Design the conductor that brings one phase out sideways through the wall of a cast-resin insulator. Measure from the insulator's vertical axis.

- Inside, a flexible copper strap 8 mm thick lies on it, level with the conductor's own centre line. One M8 bolt, 30 mm from the axis, holds the strap from above. A drive rod moves up and down within 20 mm of the axis; stay out of there.
- Above the conductor's centre line the insulator's bore is 90 mm across, so its wall begins 45 mm from the axis.
- Outside, a clamp with an 18 mm bore grips it from 181 to 208 mm.
- From 75 to 181 mm the resin round it is only 25 mm across, and needs a wall of at least 3 mm.

It carries 630 A all the time and 20 kA for 1 s. The clamp must not be able to pull it out of the resin. We need 4,500 a year.

Current and the 18 mm clamp set the shank: 254 mm² of copper, so 2.5 A/mm² at 630 A. At 20 kA it carries 79 A/mm² and warms by about 40 K in 1 s. The resin neck keeps a wall of 3.5 mm.

The inner end is thicker, 30 mm across, because half of it is milled away. That gives the strap a flat seat on the centre line, 30 mm wide and 24 long, and leaves 15 mm of copper under it for the M8 thread. The half-round has 353 mm², and about 235 at the M8 hole, where the strap on top still shares the current. The end stops 21 mm from the axis, clear of the drive rod.

Between 52 and 56 mm a cone leads from 30 down to 18 mm. Cast in, this shoulder can't be drawn outward through the neck. Its corners have 3 mm radii.

The piece is round apart from the seat, so it is turned from copper bar, then milled and tapped. Silver plating keeps both joints good.

The model, in OpenSCAD:

```openscad
// Outlet rod. z runs outward from the pole's axis; the strap's seat faces +y.

$fn = 96;

UPPER_BORE = 90;
OUTLET_D = 18;
OUTLET_END = 208;
STRAP_BOLT = 30;
STRAP_SEAT = 21;
PINCH_BOLT = 8;
eps = 0.01;

function unit(v) = v / norm(v);

// The arc of radius r that rounds corner b between its neighbours a and c.
function corner(a, b, c, r, steps = 16) =
    let (
        u = unit(a - b),
        v = unit(c - b),
        half = acos(u * v) / 2,
        centre = b + unit(u + v) * r / sin(half),
        from = b + u * r / tan(half) - centre,
        start = atan2(from[1], from[0]),
        sweep = sign(cross(-u, v)) * (180 - 2 * half)
    )
    [for (i = [0:steps])
        centre + r * [cos(start + sweep * i / steps), sin(start + sweep * i / steps)]];

// A closed outline through [u, v] or [u, v, corner radius].
module outline(points) {
    n = len(points);
    xy = [for (p = points) [p[0], p[1]]];
    polygon([
        for (i = [0:n - 1])
            each len(points[i]) > 2
                ? corner(xy[(i + n - 1) % n], xy[i], xy[(i + 1) % n], points[i][2])
                : [xy[i]]
    ]);
}

// Revolves an outline of [r, z] about z.
module spin(points) {
    rotate_extrude() outline(points);
}

module block(xs, ys, zs) {
    translate([xs[0], ys[0], zs[0]])
        cube([xs[1] - xs[0], ys[1] - ys[0], zs[1] - zs[0]]);
}

module cross_hole(d, z, angle = 0, length = 50) {
    translate([0, 0, z])
        rotate([0, 90, angle])
            cylinder(d = d, h = length, center = true);
}

difference() {
    spin([
        [0, STRAP_SEAT],
        [15, STRAP_SEAT, 1],
        [15, 52, 3],
        [OUTLET_D / 2, 56, 3],
        [OUTLET_D / 2, OUTLET_END, 1],
        [0, OUTLET_END]
    ]);
    block([-15 - eps, 15 + eps], [0, 15 + eps], [STRAP_SEAT - eps, UPPER_BORE / 2]);
    cross_hole(PINCH_BOLT, STRAP_BOLT, 90);
}
```
